In a prosthetic knee a steel pin runs in two ears, and its bearings are open to the outside. Close each ear against dust and splashes: two per knee, 800 a year.

Measured inward from the ear's outer face, there is a round recess 13 mm across and 2.2 deep. The last 1 mm of that depth widens to 14 mm. The 12 mm bearing hole opens in the recess's floor, and the pin's end lies 0.8 below the floor. The pin is locked elsewhere and does not push on your part. As the knee bends, the ear passes the frame's inner wall with 2.5 mm between them. A fitter must get the part out with a pick when the pin has to be drawn, and press a new one in by thumb.

Nothing pushes on the plug, so it only has to stay in and seal. A soft part can do both with its own shape, and I press it in silicone, in a two-part mould that parts on its bead.

It is a solid disc 2.2 mm thick, so it ends flush with the ear and cannot touch the frame. It is 13.3 mm across all the way from the bead to the outer face, so that the recess squeezes it by 0.15 mm on each side. A disc of 13 mm, like the recess, would not surely seal: the recess would nowhere squeeze it, and the bead stands 0.05 mm clear of its groove on each side. At the bottom a bead of 13.9 mm springs into the wider part of the recess. Going in, the bead is squeezed by 0.45 mm on each side, which a thumb manages. A cone from 12.8 mm up to the bead guides it past the edge.

The bead's upper side is flat and square to the axis, so it holds against shaking. Silicone still gives way when a pick lifts the edge.

The part in FreeCAD (millimetres):

```python
"""Ear plug. z = 0 is the face that lies on the recess's floor, and z points out of the ear."""

import FreeCAD as App
import Part
from FreeCAD import Vector

EAR_PLUG_D, EAR_PLUG_T = 13, 2.2
BEAD_D, BEAD_T = 14, 1          # groove for the ear plug's bead
EAR_PLUG_SQUEEZE = 0.15         # on each side, above the bead: this seals


r, bead = EAR_PLUG_D / 2, BEAD_D / 2 - 0.05
plug = Part.makeCone(r - 0.1, bead, 0.6)
plug = plug.multiFuse([
    Part.makeCylinder(bead, BEAD_T - 0.6, Vector(0, 0, 0.6)),
    Part.makeCylinder(r + EAR_PLUG_SQUEEZE, EAR_PLUG_T - BEAD_T, Vector(0, 0, BEAD_T)),
]).removeSplitter()

result = plug
Part.show(result)
```
